- Closes the free end of a gauge's curved pressure tube and lets a link pull on it.
- Tube end: flattened, 0.8 × 2.7 mm outside with a 0.1 mm wall, phosphor bronze, straight for its last 1.7 mm. The joint must be airtight at 16 bar.
- Link: a 0.6 mm wire leg, parallel to the tube's 2.7 mm side. Its axis lies 3.2 mm beyond the tube's end, on the tube's centre line. It turns a few degrees and must not rattle.
- Room, from the tube's mid-height: a floor 2.4 mm below and the link's crossbar 2.1 mm above.
- Pull of the link: about 0.02 N.
- Quantity: 100,000 a year.

Sealing matters more than strength here. Air at 16 bar pushes on the tube's 0.6 × 2.5 mm bore with about 2.4 N. A pocket 0.9 mm deep, with 0.05 mm all round for solder, gives 5.7 mm² of lap, so the joint sees 0.4 MPa. The pocket has a solid floor, which closes the tube and sets how far it goes in.

The block is 5.2 × 2.4 × 3.4 mm, which leaves 0.4 mm under the link's crossbar and 0.7 mm over the floor. A 0.65 mm hole takes the 0.6 mm wire: free to turn, with little play.

I use free-cutting brass, because it solders well and drills cleanly at this size. The pocket is milled in the end of a flat bar while there is still something to hold. The piece is then parted off and drilled in a jig, which keeps hole and pocket floor 3.2 mm apart.

The model, in CadQuery:

```python
"""End piece. The tube's mid-height is at z = TUBE_Z, not at z = 0; x = 0 is the middle of the block's length."""

import cadquery as cq

TUBE_W = 2.7
TUBE_T = 0.8
TUBE_Z = 3.3
SOLDER_GAP = 0.05
TIP_L, TIP_W, TIP_H, TIP_FLOOR, TIP_EYE = 5.2, 2.4, 3.4, 1.7, -1.5
LINK_HOLE = 0.65


def tube_slot(floor):
    """The soldered seat of the tube's end, open toward +x."""
    return (
        cq.Workplane("YZ", origin=(floor, 0, TUBE_Z))
        .rect(TUBE_T + 2 * SOLDER_GAP, TUBE_W + 2 * SOLDER_GAP)
        .extrude(3)
        .edges("|X")
        .fillet(TUBE_T / 2)
    )


tip = (
    cq.Workplane("XY", origin=(0, 0, TUBE_Z))
    .box(TIP_L, TIP_W, TIP_H)
    .faces(">Z")
    .workplane(origin=(TIP_EYE, 0, 0))
    .hole(LINK_HOLE)
    .cut(tube_slot(TIP_FLOOR))
)

result = tip
```
